- A runner under one side of a 130 kg drone, joining a fore and an aft leg and spreading the load on soft ground.
- Measured from the runner's middle: the legs' tees sit at ±212.8 mm. Each is a 52 mm long sleeve with an M4 bolt across the runner, 15.5° off level.
- Rubber caps for 20 mm tube go on both ends, cover 20 mm of it, and touch the ground.
- Hard landing: 1.4 kN down through each leg.
- Total length no more than 650 mm, for packing.
- Wet grass, stones, ash.
- 120 needed each year.

The caps fix the outside at 20 mm, so wall, length and alloy are left. Each cap needs 20 mm of tube beyond the tee, whose sleeve ends at 239 mm. I make the runner 570 mm long, which leaves a 26 mm gap between cap and tee for fitting.

The ground pushes on the caps, about 64 mm outside the legs. In a hard landing the tube between the legs bends with 1.4 kN x 64 mm = 90 N m. With a 4 mm wall the section modulus is 684 mm³, so on firm, level ground the stress is 131 MPa. 7075-T6 yields at about 500 MPa and takes that with a good margin. A high stone under the middle is worse, for it can carry both legs: 1.4 kN x 213 mm = 298 N m, or 436 MPa, which is still under yield. This load sets the wall: at 2 mm the section modulus is only 464 mm³ and the stress about 640 MPa, and the runner would stay bent. The thicker wall adds 140 g to each runner. The M4 bolts' 4.5 mm holes go through the sides, near the neutral axis, where they weaken the tube least.

It is sawn from drawn tube and cross drilled in a jig. The jig matters, because both holes must line up with the two legs' tees. The piece is symmetrical and fits either side.

The part in OpenSCAD (millimetres):

```openscad
// Skid, the runner, drawn on end: z runs along it from its middle, and x along its bolts.

$fn = 96;

eps = 0.01;

clear_m4 = 4.5;  // clearance hole, ISO 273
hinge_r = 345;
bolt_rows = [-98, -62, -26];
tube_wall = 4;  // a stone under the middle can carry both legs
skid_d = 20;
skid_l = 570;
leg_r = hinge_r + (bolt_rows[1] + bolt_rows[2]) / 2;  // each leg stands under its arm's four outer bolts
leg_xy = leg_r / sqrt(2);
skid_holes = leg_xy;

module tube(d, bore, length) {
    difference() {
        cylinder(d = d, h = length);
        translate([0, 0, -eps])
            cylinder(d = bore, h = length + 2 * eps);
    }
}

difference() {
    translate([0, 0, -skid_l / 2])
        tube(skid_d, skid_d - 2 * tube_wall, skid_l);
    for (z = [-skid_holes, skid_holes])
        translate([0, 0, z])
            rotate([0, 90, 0])
                cylinder(d = clear_m4, h = 2 * skid_d, center = true);
}
```
